The focusing lens of a laser welding head must come out for cleaning and go back to the same place. This part carries it.

Datum: the slot's centre at the head's face.

- Slot 28 × 11 mm and 30 deep, with 3.2 mm corners; the lower right corner, seen from outside, leans in by 1.2.
- Lens 18 mm across, 4 thick, centred on the beam 18 mm in. The beam is 10 mm.
- Held by a bought M20×1 ring, 2.5 thick, on a 15 × 1.5 O-ring.
- A second such O-ring seals toward the slot's floor.
- A 1 mm gasket on the face is to be squeezed to 0.8.
- Two M3 threads at ±11, 9.5 above.
- A pull knob with an M3 stud, 5 long.
- Another drawer's front begins 7.7 below.
- 300 a year.

The lens's place depends on the fit in the slot, so the drawer is milled from 6061 flat bar. Its tongue is 0.05 mm smaller than the slot all round and copies the leaning side, so it can't go in upside down.

The tongue is 30.8 mm long, 30 of it in the slot, and stops on the slot's end. That sets the lens on the beam and also the gasket's gap: the front plate begins 0.8 mm off the face.

The ring, sunk by 0.3, the lens and the squeezed O-ring take 8 mm of the 10.9 mm height. The lower O-ring's recess takes 1.15 more, which leaves 1.75 mm of floor round a 14 mm aperture, 2 mm clear of the beam on each side.

The front is 36 mm wide and 4.2 thick. It reaches 13.5 mm up, over the screws, but only 7.3 down, to pass the other drawer. The knob's thread is in line with the slot's centre.

The model, in OpenSCAD:

```openscad
// Lens drawer. Its nose stops on the end of the slot, and its front then squeezes the gasket.
//
// The origin is the slot's centre at the head's face; z points out of the head, y is up, and x is to the right, seen from outside.

$fn = 96;
eps = 0.01;

lead_in = 0.8;
screw_clearance = 3.4;  // M3

head_half = 18;
beam_bore = 14;
lens_d = 18;
lens_thick = 4;
lens_seal_gap = 1.2;
drawer_slot = [28, 11, 30];
slot_r = 3.2;
drawer_play = 0.05;
drawer_lean = 1.2;
gasket_gap = 0.8;
grip = 5;
drawer_bolts = [[-11, 9.5], [11, 9.5]];

front_low = -7.3;
front_high = 13.5;
front_r = 3;

lens_ring_d = 20;
lens_ring_thick = 2.5;
lens_ring_pitch = 1;
lens_ring_sunk = 0.3;
seal_seat_d = 17.5;

knob_stud = 5;
knob_d = 3;
knob_pitch = 0.5;
knob_drill = 2.5;

lens_top = -lens_ring_sunk - lens_ring_thick;
lens_floor = lens_top - lens_thick - lens_seal_gap;

// One side leans, a different one in each slot: a drawer fits only its own, and only the right way up.
slot_x = drawer_slot[0] / 2 - slot_r;
slot_y = drawer_slot[1] / 2 - slot_r;
slot_corners = [
    [-slot_x, -slot_y],
    [slot_x - drawer_lean, -slot_y],
    [slot_x, slot_y],
    [-slot_x, slot_y]
];

// Drilled holes that go down from z = 0 of their place.
module hole(d, depth) {
    translate([0, 0, -depth])
        cylinder(h = depth + 1, d = d);
}

module tapped_hole(tap, tap_depth, d, depth, point = 140) {
    tip = d / 2 / tan(point / 2);
    rotate_extrude()
        polygon([
            [0, 1],
            [0, -depth - tip],
            [d / 2, -depth],
            [d / 2, -tap_depth],
            [tap / 2, -tap_depth],
            [tap / 2, 1]
        ]);
}

// side = 1 is the top of the tongue, -1 its underside; z points out of it.
module at_tongue(side) {
    translate([0, side * (drawer_slot[1] / 2 - drawer_play), -head_half])
        rotate([-90 * side, 0, 0])
            children();
}

module drawer_tongue() {
    r = slot_r - drawer_play;
    hull()
        for (p = slot_corners)
            translate([p[0], p[1], -drawer_slot[2]]) {
                cylinder(h = lead_in, r1 = r - lead_in, r2 = r);
                translate([0, 0, lead_in])
                    cylinder(h = drawer_slot[2] - lead_in + gasket_gap + eps, r = r);
            }
}

module drawer_front() {
    translate([0, 0, gasket_gap])
        linear_extrude(grip - gasket_gap)
            offset(r = front_r)
                offset(delta = -front_r)
                    translate([-head_half, front_low])
                        square([2 * head_half, front_high - front_low]);
}

// A ring screws the glass down on one O-ring; a second, under the drawer, seals on the slot's floor.
module drawer_cuts() {
    // screw holes
    for (p = drawer_bolts)
        translate([p[0], p[1], grip])
            hole(screw_clearance, grip + 1);

    // knob thread
    translate([0, 0, grip])
        tapped_hole(knob_d, knob_stud + 1, knob_drill, knob_stud + 1 + 2.5 * knob_pitch);

    at_tongue(1) {
        // lens seat
        hole(lens_d, -lens_floor);

        // aperture
        translate([0, 0, lens_floor])
            hole(beam_bore, 3.5);

        // ring thread
        hole(lens_ring_d, 3.5);
        hole(lens_ring_d - lens_ring_pitch, 5.2);
    }

    // seal seat
    at_tongue(-1)
        hole(seal_seat_d, lens_seal_gap - drawer_play);
}

difference() {
    union() {
        drawer_tongue();
        drawer_front();
    }
    drawer_cuts();
}
```
